An upright shaft drives the lower and upper belts of a gantry together, so that the column between them stays square to within 0.5 mm; it works at 3 to 10 °C in damp air, and 200 are needed a year. Above the lower beam's top face, two bearings of 12 mm bore sit at 4 to 12 and 1,357 to 1,365 mm, two pulleys of 15.9 mm pitch radius are centred at 44 and 1,325, and a coupling has its set screw at 1,399 and the motor's shaft from 1,409 up; the upper pulley's set screw faces the opposite way to the other two. Both beams have holes of 14 mm for the shaft; the lower beam is 15 mm thick, and the upper one lies at 1,369 to 1,384 mm. The motor gives 2 N m, which may all go to the lower belt, and each belt pulls sideways with up to 250 N.

Twist is what could rack the column. With the full 2 N m at the lower pulley, 1,281 mm from the upper one, a 12 mm steel shaft twists by 2,000 x 1,281 / (80,000 x 2,036) = 0.016 rad. That is 0.25 mm at the belt, half of what is allowed. An 8 mm shaft would give 1.27 mm. With the two bearings alone, bending stress would be mild: 250 N at 36 mm from a bearing makes 53 MPa. The lean would not. With both belts pulling, the shaft would tilt in its bearings by 250 x 36 x 1,317 / (2 x 210,000 x 1,018) = 0.028 rad, or 1.6°, and a deep-groove ball bearing takes about 0.15°. The bearings would wear early and the belts would run hard against their flanges. So the designer of the bearing housings is asked for a second bearing of the same size on the far side of each pulley, at 56 to 64 and 1,305 to 1,313 mm, in a housing that is fixed to its beam and leaves the belt and the set screw free. Each pulley then runs between bearings 52 mm apart, and the lean falls to 250 x 36 x (52² - 36²) / (6 x 52 x 210,000 x 1,018) = 0.0002 rad, or about 0.01°. The shaft has its full diameter at all four bearings.

Ground, chromed and hardened shafting comes in this size and fits the bearings as bought, and the chrome stands the damp. It is only sawn to 1,414 mm, from 6 mm below the beam's face to 1 mm short of the motor's shaft. Three flats, 10 mm long and 0.4 mm deep, are ground under the set screws. The marks of the screws then stay below the full diameter, and pulleys and bearings still slide off. The flats and the sawn ends are bare of chrome, so they are wiped with rust-preventing oil before assembly.

The model, in build123d:

```python
"""Link shaft. z is the height above the floor on which the machine stands; the lower beam's top face lies at 392."""

from build123d import *

CUT = Mode.SUBTRACT
WAY = {"+x": (1, 0, 0), "-x": (-1, 0, 0), "+y": (0, 1, 0), "-y": (0, -1, 0), "+z": (0, 0, 1), "-z": (0, 0, -1)}


def about(middle, size):
    return (middle - size / 2, middle + size / 2)


def onward(start, size):
    return (min(start, start + size), max(start, start + size))


def inset(span, by):
    return (span[0] + by, span[1] - by)


def length(span):
    return span[1] - span[0]


def across(axis, level):
    """The sketch plane square to an axis; its coordinates are the two other axes in the order x, y, z."""
    return {"x": Plane.YZ.offset(level), "y": Plane.XZ.offset(-level), "z": Plane.XY.offset(level)}[axis]


GROUND_FLAT = 0.4
BEAM_FACE = (392, 1761)
X_BELT_UP = 44
SHAFT_D = 12
SHAFT_Z = (386, 1800)
COUPLING_SCREWS = about(0, 18)
LINK_FLATS = [(1, about(BEAM_FACE[0] + X_BELT_UP, 10)), (-1, about(BEAM_FACE[1] - X_BELT_UP, 10)), (1, about(SHAFT_Z[1] + COUPLING_SCREWS[0], 10))]  # side in y, span


def block(x, y, z, mode=Mode.ADD):
    with Locations((x[0], y[0], z[0])):
        Box(length(x), length(y), length(z), align=Align.MIN, mode=mode)


def patterned(sketch, axis, span, centres, mode):
    """Extrudes one sketch along an axis at each of the centres; the cutters of a field of holes run out a little."""
    if mode == CUT and len(centres) > 8:
        span = inset(span, -0.1)
    plane = across(axis, span[0])
    one = Solid.extrude(plane * sketch.face(), Vector(WAY["+" + axis]) * length(span))
    add([one.moved(Location(plane.x_dir * u + plane.y_dir * v)) for u, v in centres], mode=mode)


def rounds(axis, span, centres, d, mode=Mode.ADD):
    with BuildSketch() as s:
        Circle(d / 2)
    patterned(s.sketch, axis, span, centres, mode)


with BuildPart() as p:
    rounds("z", SHAFT_Z, [(0, 0)], SHAFT_D)
    for side, span in LINK_FLATS:
        block(about(0, SHAFT_D), onward(side * (SHAFT_D / 2 - GROUND_FLAT), side), span, CUT)

result = p.part
```
